Two cable sockets need a home on the outer side of a gantry's right base slide, facing the operator. Heights are from the table.

The slide's side is a flat upright face, 15 high. A slot in it, centred at 10, takes M3 nuts anywhere along its length. Above, a carriage runs past with its underside at 28.5 and overhangs the face by 3, so nothing may touch it. Nor may anything touch the guide block below it, which from 17.9 up runs 1 mm inside the plane of the face.

One socket has a 16 mm thread and a 19 mm flange, the other a 20 mm thread and a 24 mm flange. Their plugs have screwed rings of 19 and 23.5 mm, which fingers must be able to turn. Pushing a plug home takes about 30 N.

Hands, cables and spilt adhesive will get at it. 400 needed yearly.

The carriage sets the height: the bracket is 26 high and stands 0.5 off the table, which leaves 2 mm under the carriage. Where the leg stands above the slide's face, it clears the guide block by 1 mm. The larger flange still fits, with 1 mm above and below.

A strip of 2 mm 304 stainless is cut by laser and bent once. It needs no coating against spills. But the laser leaves sharp edges, and hands and cables get at them: so the strip is deburred while still flat, by about 0.3 mm on both faces, all round and at the holes. One leg, 70 long, lies along the slide, with two M3 holes 38 apart over the nut slot. The other is the panel, 61 wide.

The socket holes, 16.2 and 20.2, lie 17.5 and 46 from the slide. That leaves 7.25 mm between the plugs' rings for fingertips. The smaller socket is next to the bend, because its hole takes less out of the panel where the other plug's push has to pass. There 30 N at 28.5 mm bends the remaining 9.8 mm of width, less its broken edges, to about 137 N/mm², below the steel's yield, even without help from the clamped socket.

The part in CadQuery (millimetres):

```python
"""Connector bracket. Its leg lies on the profile's side, under the carriage's way, and its panel faces the front.
z = 0 is its lower edge, 0.5 above the table. Break all edges by 0.3, on both faces of the flat strip, before bending."""

import cadquery as cq

CLEAR = {3: 3.4, 4: 4.5, 5: 5.5}
SIDE_SLOT_H = 10
CORNER_R = 1.5
PANEL_T, PANEL_R, PANEL_L, PANEL_H, PANEL_LEG = 2, 2, 61, 26, 70
PANEL_LIFT = 0.5
PANEL_SCREWS, PANEL_SOCKETS = (24, 62), (17.5, 46)  # from its front face, and from the profile
SOCKET_PLAY = 0.2

GX16_THREAD = 16
GX20_THREAD = 20
CONNECTORS = [GX16_THREAD, GX20_THREAD]  # the smaller one is next to the bend
PANEL_SCREW_H = SIDE_SLOT_H - PANEL_LIFT

bracket = (
    cq.Workplane("XY")
    .polyline([(0, 0), (PANEL_L, 0), (PANEL_L, PANEL_T), (PANEL_T, PANEL_T), (PANEL_T, PANEL_LEG), (0, PANEL_LEG)])
    .close()
    .extrude(PANEL_H)
    .edges(cq.selectors.NearestToPointSelector((0, 0, PANEL_H / 2)))
    .fillet(PANEL_R + PANEL_T)
    .edges(cq.selectors.NearestToPointSelector((PANEL_T, PANEL_T, PANEL_H / 2)))
    .fillet(PANEL_R)
    .edges("(>X and |Y) or (>Y and |X)")
    .fillet(CORNER_R)
)

for x, thread in zip(PANEL_SOCKETS, CONNECTORS):
    socket = cq.Workplane("XZ").center(x, PANEL_H / 2).circle((thread + SOCKET_PLAY) / 2).extrude(-PANEL_T)
    bracket = bracket.cut(socket)

screws = (
    cq.Workplane("YZ")
    .pushPoints([(y, PANEL_SCREW_H) for y in PANEL_SCREWS])
    .circle(CLEAR[3] / 2)
    .extrude(PANEL_T)
)

result = bracket.cut(screws)
```
